A tracked pool cleaner, 20,000 a year, needs the upper shell that covers the works between its tracks and by which it is lifted out: 150 N upward at the front, full of water. From the middle of the wheelbase, 1 mm above the floor (x rearward, y sideways, z up, mm), it rests on six hollow posts at z 170, at x -127 and -45, y ±132, and x 138, y ±137.7. The tracks' inner edges run at y ±152, their tops at z 179. A debris canister drops in behind x -39, 264 wide; its inlet reaches x -64 within y ±50, and its lid meets the shell on a slant, from x -39 at z 186 to x -59 at z 242. Its release button, 64 wide and reaching forward to x -100, rocks on 5 mm trunnions at x -62, z 214; a latch bracket under it takes two 3.5 mm screws at x -74, y ±37.5, z 202.4. A hose stub with a 20 mm neck seats at x -98.5, y -80, z 194, and may be tugged forward with 100 N. A front bumper meets the shell at z 141.5 in the middle, rising to 158 at the sides. Sun and chlorinated water.

Sun and a visible surface call for ASA, injection moulded with a 2.8 mm wall. The handle is the shell's own front edge, with a hand well behind it, so the handle needs no joint. It is a channel open at the bottom, and wet fingers lift the 150 N on its two edges, each 2.8 mm wide; left square they would cut into bare fingers, so both are rounded to a radius of 1.2 mm over the well's width. Pulling there pivots the shell on its middle posts and loads the front screws with 114 N each; thin webs lead that pull from the well out to the fenders. The bosses are cored for thread-forming screws, and in the narrow rear arms they grow out of the inner wall. Over each track's inner edge the fender ends in a rolled lip at y 154.5; the slots through the wall under it and the ribs round its rear corner need a slide in the mould. The lip is 2.8 mm thick like the wall, with its edge rounded to 2 mm; at 4.8 mm a sink line would show along it. Where the side wall joins it the plastic is still 3.8 mm through, so deck and lip are moulded with a fine grain, which hides a faint line. Two 10 mm holes drain the well. The stub's hole has a flat, so the stub can't turn when the hose is twisted on. The button enters from below into notches for its trunnions, which keeps its opening on the outside unbroken. The well's hollow and the low mound round the stub stiffen the deck.

The part in CadQuery (millimetres):

```python
"""Top cover."""

import math
import cadquery as cq

WALL = 2.8  # body mouldings
THIN = 2.0  # thickness of the button's lugs
DRAFT = math.tan(math.radians(1.0))
SLIGHT = math.tan(math.radians(0.6))  # draft of ribs, bores and long walls
SIDES = (1, -1)  # right, left
DECK_LOW = [(-168, 90), (-167.2, 115), (-166, 138), (-164.6, 147), (-160.5, 153.5), (-153, 159.5), (-141, 166.5), (-122, 175.5), (-98, 183), (-60, 187), (-12, 187), (26, 185), (46, 186.5), (64, 190), (88, 193), (125, 195), (165, 196)]
DECK_HIGH = [(-164, 90), (-162.8, 125), (-160.5, 155), (-158, 166), (-153.7, 173), (-146.5, 178.5), (-136, 184.3), (-120, 190.3), (-98, 193.3), (-60, 193), (-12, 188.8), (26, 185.3), (46, 186.5), (64, 190), (88, 193), (125, 195), (165, 196)]
DECK_RISE = (58, 136)  # y between which the deck climbs from the one to the other
SIDE_Y, LIP_Y, LIP_DROP, LIP_R, LIP_END = 150, 154.5, WALL, 2, 146  # a lip thicker than the wall would show a sink line
REAR_X, SHELF_Z, BROW_Z = 159, 158, 141.5
WAVE = (62, 132)  # y between which the bumper's top edge climbs from BROW_Z to SHELF_Z
FENDER_SLOTS, FENDER_SLOT = [(-96, 182.5), (119, 184)], (20, 3.4)
REAR_RIBS_Z = (168.5, SHELF_Z + 1)
CAB = [(-180, 55.5, 160.5, 0.25, 4, 0.4), (-130, 59.5, 188.5, 0.31, 4, 0.4), (-88, 64.5, 210.5, 0.38, 4, 0.6), (-53, 69.5, 226.5, 0.42, 4.5, 1.5), (-10, 75, 243.5, 0.39, 7, 4), (38, 79, 254, 0.37, 10, 5), (66, 80.5, 258.5, 0.36, 12, 5), (88, 81.5, 260.5, 0.36, 13, 4.5), (106, 83.5, 255.5, 0.36, 14, 4), (123, 88.5, 241, 0.36, 15, 4), (142, 96, 219, 0.36, 15, 4), (172, 108, 185, 0.36, 12, 4)]
HUMP = [(-112, 39, 201.5, 8), (-97, 41.5, 213, 9), (-83, 43.5, 223, 9.5), (-60, 46, 238, 10.5), (-37, 47, 252, 10.5), (-10, 47.5, 265.8, 10), (16, 48, 277, 10)]
HUMP_FLANK = (19, 23)
NOSE = [(-171.5, 0, 300), (-168.5, 54, 16), (-100, 140), (10, 140)]
NOSE_EDGE_Z = 162
TOWER = [(-107, 0, 80), (-99, 39, 28), (-48, 82), (-20, 82)]
TOWER_STEP_Z = 196
WELL_X, WELL_FLOOR, WELL_MOUTH = (-157, -50), 100, (-143, -138)
WELL_FRONT, WELL_BACK = [(37, WELL_FLOOR, 16), (47.5, BROW_Z, 40), (62, 250)], [(37, WELL_FLOOR, 16), (48.5, BROW_Z, 40), (64, 250)]
WELL_DRAINS, WELL_DRAIN_D = [(-126, s * 26) for s in SIDES], 10
HANDLE_R, HANDLE_HALF = 1.2, 47  # rounding of the handle's lower edges, and half the width over which it runs
SEAM = [(-29, 158), (-69, 270)]  # where the lid meets the cover, in side view
POCKET = [(-39, 0), (-39, 94, 4), (20, 132.5, 12), (200, 132.5)]
THROAT = [(-66, 0), (-66, 22, 20), (-52, 52, 4), (0, 52)]  # room for the canister's duct
STUB_X = -98.5
STUB_Y = -80
STUB_SEAT = 194
STUB_NECK = 20
HANDLE_WEB_X, HANDLE_WEB = (-141, -139.4), [(46, 128), (60, 128), (SIDE_Y, SHELF_Z + 3), (SIDE_Y, 200), (46, 200)]
COVER_SCREWS = [(x, s * y) for x, y in ((-127, 132), (-45, 132), (138, 137.7)) for s in SIDES]
BUTTON = [(-100, 0, 70), (-95, 28.5, 12), (-62, 32), (-40, 32)]
BUTTON_FOOT = 214
PIVOT_X = -62
PIVOT_D = 5
PIVOT_Y = (30.2, 38)
BUTTON_LUG = (-85, -80, 33)
LATCH_SCREWS = [(-74, s * 37.5) for s in SIDES]
LATCH_FLOOR = 202.4
PEDESTAL_Z = 170


def outline(points, at, inset=0.0):
    """A closed line through corners (u, v) or (u, v, radius), moved inward by inset."""
    spots = [cq.Vector(*p[:2]) for p in points]
    way = math.copysign(1, sum(a.cross(b).z for a, b in zip(spots, spots[1:] + spots[:1])))
    bends = []
    for k, p in enumerate(spots):
        a, b = (p - spots[k - 1]).normalized(), (spots[(k + 1) % len(spots)] - p).normalized()
        p = p + cq.Vector(-a.y - b.y, a.x + b.x) * (way * inset / (1 + a.dot(b)))
        turn = math.atan2(a.cross(b).z, a.dot(b))
        if len(points[k]) > 2 and abs(turn) > 1e-6:
            radius = max(points[k][2] - inset * math.copysign(1, turn * way), 0.3)
            reach = radius * math.tan(abs(turn) / 2)
            bend = [p - a * reach, p + (b - a).normalized() * (radius / math.cos(turn / 2) - radius), p + b * reach]
        else:
            bend = [p]
        bends.append([at.toWorldCoords(q) for q in bend])
    edges = []
    for bend, following in zip(bends, bends[1:] + bends[:1]):
        if len(bend) == 3:
            edges.append(cq.Edge.makeThreePointArc(*bend))
        if (following[0] - bend[-1]).Length > 1e-4:
            edges.append(cq.Edge.makeLine(bend[-1], following[0]))
    return cq.Wire.assembleEdges(edges)


def loft(wires, ruled=False):
    return cq.Workplane(obj=cq.Solid.makeLoft(wires, ruled))


def slab(points, *levels, at="XY"):
    """An outline drawn through levels, each a height or (height, inset): an extrusion, with draft or chamfers."""
    levels = [v if isinstance(v, tuple) else (v, 0) for v in levels]
    floors = [cq.Workplane(at).workplane(offset=height) for height, _ in levels]
    wires = [outline(points, floor.plane, inset) for floor, (_, inset) in zip(floors, levels)]
    if len(levels) == 2 and levels[0][1] == levels[1][1]:
        return floors[0].add(wires[0]).toPending().extrude(levels[1][0] - levels[0][0])
    return loft(wires, ruled=True)


def across(points, y0, y1):
    """A side profile (x, z), extruded from y0 to y1."""
    return slab(points, -y0, -y1, at="XZ")


def turned(points, at):
    """A profile (r, z), revolved about the upright axis through at."""
    sketch = cq.Workplane("XZ", origin=at)
    return sketch.add(outline(points, sketch.plane)).toPending().revolve(360, (0, 0), (0, 1))


def rod(d, start, end, at, draft=0.0):
    """A round pin of diameter d at start, which narrows by draft toward its end."""
    return turned([(0, start), (d / 2, start), (d / 2 - draft * abs(end - start), end), (0, end)], at)


def block(x0, x1, y0, y1, z0, z1):
    return cq.Workplane("XY", origin=(min(x0, x1), min(y0, y1), min(z0, z1))).box(abs(x1 - x0), abs(y1 - y0), abs(z1 - z0), centered=False)


def box(u0, u1, v0, v1):
    return [(u0, v0), (u1, v0), (u1, v1), (u0, v1)]


def plan(half):
    """An outline (x, y) from its half on the right side."""
    half = [p for p in half if p[1] or len(p) > 2]
    return half + [(p[0], -p[1], *p[2:]) for p in half[::-1] if p[1]]


def front(half):
    """An outline (y, z) from its half on the right side."""
    return half + [(-p[0], *p[1:]) for p in half[::-1] if p[0]]


def pair(shape):
    """A feature and its mirror image on the other side."""
    return shape.mirror("XZ", union=True)


def together(shapes):
    """Several features on one stack."""
    return cq.Workplane().newObject([shape.val() for shape in shapes])


def blend(value, span):
    share = min(max((abs(value) - span[0]) / (span[1] - span[0]), 0), 1)
    return (1 - math.cos(math.pi * share)) / 2


def row_at(table, x):
    """The table's row at x, on smooth curves through its rows."""
    k = max(0, min(len(table) - 2, sum(row[0] <= x for row in table) - 1))
    before, a, b, after = table[max(k - 1, 0)], table[k], table[k + 1], table[min(k + 2, len(table) - 1)]
    step = b[0] - a[0]
    t = (x - a[0]) / step
    return [(1 + 2 * t) * (1 - t) ** 2 * p + t * t * (3 - 2 * t) * q + step * t * (1 - t) * ((1 - t) * (q - o) / (b[0] - before[0]) - t * (r - p) / (after[0] - a[0]))
            for o, p, q, r in zip(before[1:], a[1:], b[1:], after[1:])]


def steps(start, end, count):
    return [start + (end - start) * k / (count - 1) for k in range(count)]


def behind(line, reach=400):
    """All that lies to the rear of a slanted line (x, z)."""
    a, b = cq.Vector(*line[0]), cq.Vector(*line[1])
    a, b = a + (a - b).normalized() * reach, b + (b - a).normalized() * reach
    return across([(a.x, a.y), (b.x, b.y), (3 * reach, b.y), (3 * reach, a.y)], -reach, reach)


def deck_profile(y, t):
    rise = blend(y, DECK_RISE)
    spots = [cq.Vector(*a) + (cq.Vector(*b) - cq.Vector(*a)) * rise for a, b in zip(DECK_LOW, DECK_HIGH)]
    ways = [(b - a).normalized() + (c - b).normalized() for a, b, c in zip(spots, spots[1:], spots[2:])]
    ways = [cq.Vector(0, 1), *ways, cq.Vector(1, 0)]
    spots = [p + cq.Vector(w.y, -w.x).normalized() * t for p, w in zip(spots, ways)]
    run = [sum(math.dist(a, b) for a, b in zip(DECK_HIGH[:k], DECK_HIGH[1:k + 1])) for k in range(len(spots))]
    return (
        cq.Workplane("XZ", origin=(0, y, 0))
        .spline([(p.x, p.y) for p in spots], parameters=run)
        .lineTo(spots[-1].x, spots[0].y)
        .close()
    )


def deck_plan(half, radius):
    return plan([(-200, half), (REAR_X - 0.3, half, radius), (REAR_X + 0.7, 110)])


def deck(t):
    """Deck and fenders; outside, a rolled lip stands over each track."""
    solid = loft([deck_profile(y, t).val() for y in steps(-LIP_Y, LIP_Y, 15)])
    if t:
        return solid.intersect(slab(deck_plan(SIDE_Y, 7), (80, t - (SHELF_Z - 80) * DRAFT), (210, t + (210 - SHELF_Z) * DRAFT)))
    solid = solid.edges().filter(lambda e: abs(e.Center().y) > LIP_Y - 0.1 and e.Length() > 380).fillet(LIP_R)
    relief = deck_profile(SIDE_Y, LIP_DROP).extrude(-20).translate((0, 0, -0.01))
    return solid.cut(pair(relief), clean=False).intersect(slab(deck_plan(LIP_Y + 2, 13), (80, (80 - SHELF_Z) * DRAFT), (210, (210 - SHELF_Z) * DRAFT)))


def cab(t, start, end, foot):
    """The handle's rails and the lid's arch: one flowing body."""
    sections = []
    for x in steps(start, end, round((end - start) / 13)):
        half, top, lean, radius, crown = row_at(CAB, x)
        sink = t * math.hypot(1, (row_at(CAB, x + 1)[1] - row_at(CAB, x - 1)[1]) / 2)
        half += sink * lean - t * math.hypot(1, lean)
        top -= sink
        sections.append(outline(front([(half + lean * (top - foot), foot), (half, top, max(radius - t, 1)), (0, top + 1.6 * crown, 0.36 * half ** 2 / crown / 1.6)]), cq.Plane.YZ((x, 0, 0))))
    return loft(sections)


def hump(t, start, end, foot):
    """The latch tower and, behind the seam, the lid's grip."""
    sections = []
    for x in steps(start, end, 7):
        half, top, crown = row_at(HUMP, x)
        wide, low = half + HUMP_FLANK[0], top - HUMP_FLANK[1]
        sections.append(outline(front([(wide + 2, foot), (wide, low), (half, top, 9), (0, top + crown, 85)]), cq.Plane.YZ((x, 0, 0)), t * 1.1))
    return loft(sections)


def well(t):
    """The hand's room behind the handle, open to the front under it."""
    lean = 2 * DRAFT
    fore = cq.Plane((WELL_X[0] - t + lean * BROW_Z, 0, 0), (0, 1, 0), (1, 0, lean))
    aft = cq.Plane.YZ((WELL_X[1], 0, 0))
    return loft([outline(front(WELL_FRONT), fore, -t), outline(front(WELL_BACK), aft, -t)], ruled=True)


def pocket_room(t):
    return slab(plan(POCKET), (80, -t + (SHELF_Z - 80) * DRAFT), (290, -t - (290 - SHELF_Z) * DRAFT))


def button_room(t, foot=BUTTON_FOOT):
    """The button's opening, with a little more room at its nose."""
    return slab(plan([(x - 0.5, *rest) for x, *rest in BUTTON]), (foot - t, -0.5 - t), (260, -1.2 - t))


def cover_form(t):
    low = 92 - t
    nose = slab(plan(NOSE), (low - 1, t - 3), (NOSE_EDGE_Z - t / 2, t + 1), (NOSE_EDGE_Z + 3 - t / 2, t + 1.8), (NOSE_EDGE_Z + 14 - t / 2, t + 11), (270, t + 13))
    rails = cab(t, -178, -25, 130).intersect(nose)
    tower = hump(t, -110, -24, low).intersect(slab(plan(TOWER), (low + 1, t - 2.6), (TOWER_STEP_Z - t / 2, t - 0.8), (TOWER_STEP_Z + 1.5 - t / 2, t), (208 - t / 2, t + 0.6), (212 - t / 2, t + 1.7), (222 - t / 2, t + 7), (280, t + 9)))
    mound = turned([(0, 150), (50 - t, 150), (49 - t, STUB_SEAT - 37 - t * 0.8), (20.5 - t * 0.8, STUB_SEAT - 9 - t * 0.6, 14 + t), (18.4 - t, STUB_SEAT + 0.3 - t, 3.4 - t), (0, STUB_SEAT + 0.3 - t)], (STUB_X, STUB_Y, 0))
    scallop = rod(34 + 2 * t, 240, STUB_SEAT - t, (STUB_X, STUB_Y, 0), 2.5 * DRAFT)
    form = (
        deck(t)
        .union(rails, clean=False)
        .union(mound, clean=False)
        .cut(well(t), clean=False)
        .union(tower, clean=False)
        .cut(scallop, clean=False)
        .cut(button_room(t), clean=False)
        .cut(pocket_room(t))
    )
    return cq.Workplane(obj=max(form.solids().vals(), key=lambda s: s.Volume()))


def brow(y):
    """Height of the seam between top cover and bumper."""
    return BROW_Z + (SHELF_Z - BROW_Z) * blend(y, WAVE)


def under_brow(x0, x1):
    """All that lies under that seam."""
    wave = [(y, brow(y)) for y in steps(*WAVE, 7)]
    half = (
        cq.Workplane("YZ", origin=(x0, 0, 0))
        .moveTo(0, BROW_Z)
        .lineTo(*wave[0])
        .spline(wave[1:], tangents=[(1, 0), (1, 0)], includeCurrent=True)
        .lineTo(260, SHELF_Z)
        .lineTo(260, 0)
        .lineTo(0, 0)
        .close()
        .extrude(x1 - x0)
    )
    return pair(half)


def before_pouch():
    """All that lies under the handle and ahead of the well's floor."""
    return across([(-260, 0), (WELL_MOUTH[1], 0), (WELL_MOUTH[1], WELL_FLOOR - 6), (WELL_MOUTH[0], BROW_Z), (-260, BROW_Z)], -70, 70)


def under_cover():
    """What is trimmed from the top cover's skirts; the well hangs lower."""
    pouch = slab(box(-150, -72, -56, 56), 95, 170).cut(before_pouch())
    return (
        under_brow(-260, 260)
        .union(block(-70, 260, -100, 100, 0, PEDESTAL_Z))
        .union(block(-60, REAR_X - 8, -144, 144, 0, PEDESTAL_Z))
        .cut(pouch)
    )


def behind_seam():
    return behind(SEAM).intersect(block(-100, 260, -100, 100, 186, 300))


def throat():
    return slab(plan(THROAT), (PEDESTAL_Z - 1, -0.5), (BUTTON_FOOT - 6, -1.2)).union(block(-57, -30, -38, 38, BUTTON_FOOT - 7, 238))


def fender_slots():
    return pair(cq.Workplane("XZ", origin=(0, SIDE_Y - 4, 0)).pushPoints(FENDER_SLOTS).rect(*FENDER_SLOT).extrude(-64))


def boss(x, y, start, end, screw=4.2):
    """A screw boss that stands from a wall at end, with its tip at start."""
    return rod(2.1 * screw, start, end, (x, y, 0), -SLIGHT)


def pilot(at, screw, depth):
    """The cored hole for a thread-forming screw, from the face at."""
    return rod(0.82 * screw, -0.5, depth, at, SLIGHT)


def cover_boss(x, y):
    """In the narrow rear arms, the boss grows out of the inner wall."""
    if x < 0:
        return boss(x, y, PEDESTAL_Z, 200)
    inner, outer = math.copysign(POCKET[-1][1] + 1.5, y), y + math.copysign(4, y)
    return slab([(x - 3.9, inner), (x + 3.9, inner), (x + 3.9, outer, 3.8), (x - 3.9, outer, 3.8)], (PEDESTAL_Z, 0), (200, -0.32))


def latch_boss(x, y):
    """It grows out of the wall round the button."""
    inner, outer = y - math.copysign(4, y), y + math.copysign(3.6, y)
    return slab([(x - 3.6, inner), (x + 3.6, inner), (x + 3.6, outer, 3.5), (x - 3.6, outer, 3.5)], (LATCH_FLOOR, 0), (245, -0.45))


def stub_hole():
    return rod(STUB_NECK + 0.4, STUB_SEAT - WALL - 0.5, STUB_SEAT + 1, (STUB_X, STUB_Y, 0)).intersect(block(STUB_X - 9.2, STUB_X + 20, -100, -60, 150, 220))


def button_notches():
    half, low = PIVOT_D / 2 + 0.15, BUTTON_FOOT - WALL - 0.5
    trunnions = across([(PIVOT_X - half - 0.1, low), (PIVOT_X + half + 0.1, low), (PIVOT_X + half, BUTTON_FOOT + half, half - 0.05), (PIVOT_X - half, BUTTON_FOOT + half, half - 0.05)], -PIVOT_Y[1], PIVOT_Y[1])
    return [trunnions, slab(box(BUTTON_LUG[0] - 0.8, BUTTON_LUG[1] + 1, -BUTTON_LUG[2] - 1, BUTTON_LUG[2] + 1), (low, -0.1), (BUTTON_FOOT + THIN, 0))]


def handle_room():
    """Round the handle's two lower edges, between the well's side walls."""
    return block(NOSE[0][0] - 5, WELL_X[0] + 1, -HANDLE_HALF, HANDLE_HALF, BROW_Z - 1, BROW_Z + 3)


def rounded_rim(rim):
    """One of those edges, with both its long lower corners rounded."""
    return (
        cq.Workplane(obj=rim)
        .edges()
        .filter(lambda e: abs(e.Center().z - BROW_Z) < 0.01 and abs(e.tangentAt(0.5).y) > 0.9)
        .fillet(HANDLE_R)
    )


cover = cover_form(0).cut(cover_form(WALL))
cover = cover.cut(together([under_cover(), behind_seam(), throat()]))

# Bare fingers lift by the handle's two lower edges, which are cut out and put back rounded
rims = [rounded_rim(rim) for rim in cover.intersect(handle_room()).solids().vals()]
cover = cover.cut(handle_room()).union(together(rims))

cover = cover.cut(fender_slots())
for z in REAR_RIBS_Z:
    cover = cover.union(pair(slab([(REAR_X - 14, SIDE_Y - 1), (REAR_X - 13, SIDE_Y + 1.6), (REAR_X + 1.2, SIDE_Y + 1.6, 7), (REAR_X + 1.8, POCKET[-1][1] + 1), (REAR_X - 1, POCKET[-1][1] + 1), (REAR_X - 1.5, SIDE_Y - 1, 6)], z - 1, z + 1)))
cover = cover.union(pair(slab(box(LIP_END, LIP_END + 3, REAR_RIBS_Z[0] + 3, DECK_HIGH[-1][1] - 2), (0.8 - SIDE_Y, 0), (0.8 - LIP_Y, 0.2), at="XZ")))

# Bosses for the screws that come up through the chassis
deck_middle = deck(WALL / 2)
cover = cover.union(together([cover_boss(x, y).intersect(deck_middle) for x, y in COVER_SCREWS]))
cover = cover.cut(together([pilot((x, y, PEDESTAL_Z), 4.2, row_at(DECK_HIGH[5:], x)[0] - PEDESTAL_Z - 2.6) for x, y in COVER_SCREWS]))

# Webs lead the handle's pull from the well to the front screws
web = slab(HANDLE_WEB, -150, -130, at="YZ").intersect(slab(box(*HANDLE_WEB_X, 0, LIP_Y), (120, 0), (200, -80 * SLIGHT)))
cover = cover.union(pair(web).intersect(cover_form(WALL / 2)))

# The inlet stub's hole has a flat that keys it
cover = cover.cut(stub_hole())
cover = cover.cut(together([rod(WELL_DRAIN_D, WELL_FLOOR - WALL - 1, WELL_FLOOR + 9, (x, y, 0), -DRAFT) for x, y in WELL_DRAINS]))

# The button comes up from below, into notches for its trunnions and lugs; the latch bracket shuts it in
hump_middle = hump(WALL / 2, -110, -24, 190)
cover = cover.union(together([latch_boss(x, y).intersect(hump_middle) for x, y in LATCH_SCREWS]))
cover = cover.cut(together([pilot((x, y, LATCH_FLOOR), 3.5, 22) for x, y in LATCH_SCREWS]))
button_way = button_room(0.02, BUTTON_FOOT - WALL - 0.5).intersect(block(-120, -45, -50, 50, 200, BUTTON_FOOT + 0.5))
cover = cover.cut(together([button_way, *button_notches()]))

result = cover
```
